A spraying drone's tank drains through a fitting at its lowest point, and that fitting is yours. Heights run downward from the tank's outer face.

The tank is HDPE with a 3 mm wall and a 36 mm hole. The joint must be permanent and tight against pesticide. A screw cap closes the lower end: its thread is for 40 mm over the crests at 3 mm pitch, right-handed, and engages from 10 to 16 mm. The cap presses a flat rubber ring, 40.4 outside and 27 inside, on the neck's end at 18 mm. A suction filter, 24 mm across, reaches 30 mm up from that end and stands on a rim 29.4 mm wide and 1 mm thick. It must come out downward for cleaning, and its rim mustn't disturb the seal. 2,000 a year.

The tank's material decides this one: only HDPE welds well to HDPE. I injection mould the neck and spin-weld it in, so there is no gasket for pesticide to creep past.

A spigot just under 36 mm enters the hole and centres the neck, and a flange 44 mm across and 2 mm thick lies on the tank's face.

The thread is on the outside, two turns and 1 mm high, so two mould halves that open sideways can form it. About 3.3 mm of wall is left under it.

At the end a recess 1 mm deep takes the filter's rim flush. The rubber ring then seals on the neck itself, on a land about 3.6 mm wide. A lip with a 25 mm bore stops the rim from above, and the rubber ring, which reaches 1.2 mm under the rim all round, holds the filter up. With the cap off, the filter drops out. Behind the lip the bore opens to about 31 mm, which leaves room for liquid round the filter.

CAD program (build123d, mm):

```python
"""Outlet neck, drawn upside down: z = 0 on the tank's outer face, and z grows away from the tank, which is downward on the drone."""

import math
from build123d import *

BEAD, BEAD_BITE, BEAD_TURNS = 1, 0.62, 2  # height, overlap and turns of a moulded thread. An inside one strips off its core, which limits the overlap
BEAD_PLAY = 0.25
TANK_WALL = 3
NECK_WALL, NECK_FLANGE, NECK_STEP = 4.3, 2, 2  # the flange stands a step outside the thread, the hole in the tank a step inside
OUTLET_D = 40
OUTLET_H = 18
OUTLET_PITCH = 3
OUTLET_BORE = 25
NECK_THREAD = 10  # where it starts, from the tank's face
STRAINER_RIM, RIM_W = 1, 2.2  # sunk in the neck, so that the seal lies on the neck itself
Y = Vector(0, 1, 0)
Z = Vector(0, 0, 1)


def slope(angle):
    return math.tan(math.radians(angle))


def anticlockwise(points):
    area = sum(a[0] * b[1] - b[0] * a[1] for a, b in zip(points, [*points[1:], points[0]]))
    return points if area > 0 else points[::-1]


def flat(points, corner=0):
    """A sketch through the points; a third number gives a corner its own radius."""
    with BuildSketch(mode=Mode.PRIVATE) as sketch:
        Polygon(*[p[:2] for p in anticlockwise(points)], align=None)
        for x, y, radius in [(*p, corner)[:3] for p in points]:
            if radius:
                fillet(sketch.vertices().sort_by_distance((x, y, 0))[0], radius)
    return sketch.face()


def revolved(profile, plane=Plane.XY, arc=360):
    """(radius, height) points revolved about a plane's z axis, starting at its x axis."""
    return plane * Solid.revolve(Plane.XZ * flat(profile), arc, Axis.Z)


def turned(profile, plane=Plane.XY, arc=360, mode=Mode.ADD):
    add(revolved(profile, plane, arc), mode=mode)


def thread_ridge(d, pitch, start, turns=BEAD_TURNS, plane=Plane.XY, inside=False):
    """A moulded right-handed thread about a plane's z axis, with 60 degree flanks and blunt ends on its x axis. An inside one's crest is drafted."""
    way = -1 if inside else 1
    middle, height = (d - BEAD_BITE) / 2, BEAD_BITE / 2
    half_width = lambda out: pitch / 4 - (BEAD_PLAY / 2 + out) * slope(30)
    foot, lean = height - BEAD - 0.2, 0.03 * inside
    section = flat([(middle + way * out, s * half_width(out)) for out, s in ((foot, -1), (height - lean, -1), (height, 1), (foot, 1))])
    turn = Solid.sweep(Plane.XZ * section, Edge.make_helix(pitch, pitch, middle), is_frenet=True)
    return [plane.offset(start + n * pitch) * turn for n in range(turns)]


d = OUTLET_D
pitch = OUTLET_PITCH
bore = OUTLET_BORE
height = OUTLET_H

r, spigot, inside, recess = d / 2, d / 2 - NECK_STEP, d / 2 - NECK_WALL, bore / 2 + RIM_W + 0.25
with BuildPart() as part:
    turned([(recess, height), (recess, height - STRAINER_RIM), (bore / 2, height - STRAINER_RIM), (bore / 2, height - 2.8), (inside - 0.1, height - 2.8),
            (inside + 0.1, -TANK_WALL), (spigot - 0.5, -TANK_WALL), (spigot - 0.1, 0),
            (r + NECK_STEP, 0), (r + NECK_STEP, NECK_FLANGE), (r - BEAD, NECK_FLANGE + 1), (r - BEAD, height - 0.4), (r - BEAD - 0.4, height)], Plane((0, 0, 0), Y, Z))
    add(thread_ridge(d, pitch, NECK_THREAD))

result = part.part
```
